In the first tank of a 12 kV switchboard, each phase needs a conductor that joins two panels and the socket to the next tank; it is rated 630 A and must survive 20 kA for 3 s and a 50 kA peak, with its neighbours 160 mm away on the same level. Measured from the tank's middle, M10 screws clamp the panels' flat connectors on its top 250 mm to the left and 130 mm to the right, and a third, from below, clamps the socket's lap, which reaches from 260 to 290 mm on the right. The conductor is threaded in lengthwise through insulating windows 30.6 mm wide and 10.3 mm high, 140 mm left and 240 mm right of the middle, lies in clean dry air, and is needed 450 times a year.

The windows ask for a straight bar with nothing standing out, so this is drawn ETP copper of 30 x 10 mm, sawn to 580 mm and drilled.

The section carries 630 / 300 = 2.1 A/mm². At 20 kA it is 67 A/mm², and 67² x 3 / 150 gives a rise of 90 K in 3 s.

The 50 kA peak pushes the phases apart sideways with 2 x 10⁻⁷ x 50,000² / 0.16 = 3.1 kN/m. Lying flat, the bar meets this with its 30 mm side: over the 380 mm between the windows, 3.1 x 380² / 8 / 1,500 = 37 MPa. On edge it would see three times that.

Three M10 threads are cut through the bar itself. Each joint is then tightened from one side, and no nut has to be held inside the tank. The long edges are rounded to 2 mm, as sharp ones would raise the electric field. The left end stands free, 102 mm from the earthed end of the tank, and a sharp sawn rim would do the same there, so it is rounded to 2 mm too. The right end stays as sawn: it lies on the lap, 2 mm from the socket's thicker body, which shields it.

The model, in CadQuery:

```python
"""Left busbar. About the block's middle; its right end lies on the socket's lap, its left end is free."""

import cadquery as cq

PANEL_W, NARROW_W = 420, 400
SHORT_W = 2 * NARROW_W  # a block is the panels that share a tank
POLE_U = 10
BAR_W, BAR_T, BAR_EDGE = 30, 10, 2  # 2.1 A/mm2
SHUNT_LEFT = 70
BUS_SHORT = 110

# The panels' datums, from the middle of the block
datums = [s * (SHORT_W - PANEL_W) / 2 for s in (-1, 1)]

# Half the busbar's length, and the places of its threads; the neighbour is on the right
reach = SHORT_W / 2 - BUS_SHORT
screws = [u + POLE_U - SHUNT_LEFT for u in datums] + [reach - BAR_W / 2]

result = (
    cq.Workplane("XY")
    .box(2 * reach, BAR_W, BAR_T)
    .edges("|X or <X")  # the long edges, and the rim of the free end
    .fillet(BAR_EDGE)
    .faces(">Z")
    .workplane(origin=(0, 0, 0))
    .pushPoints([(x, 0) for x in screws])
    .hole(10)  # tapped M10
)
```
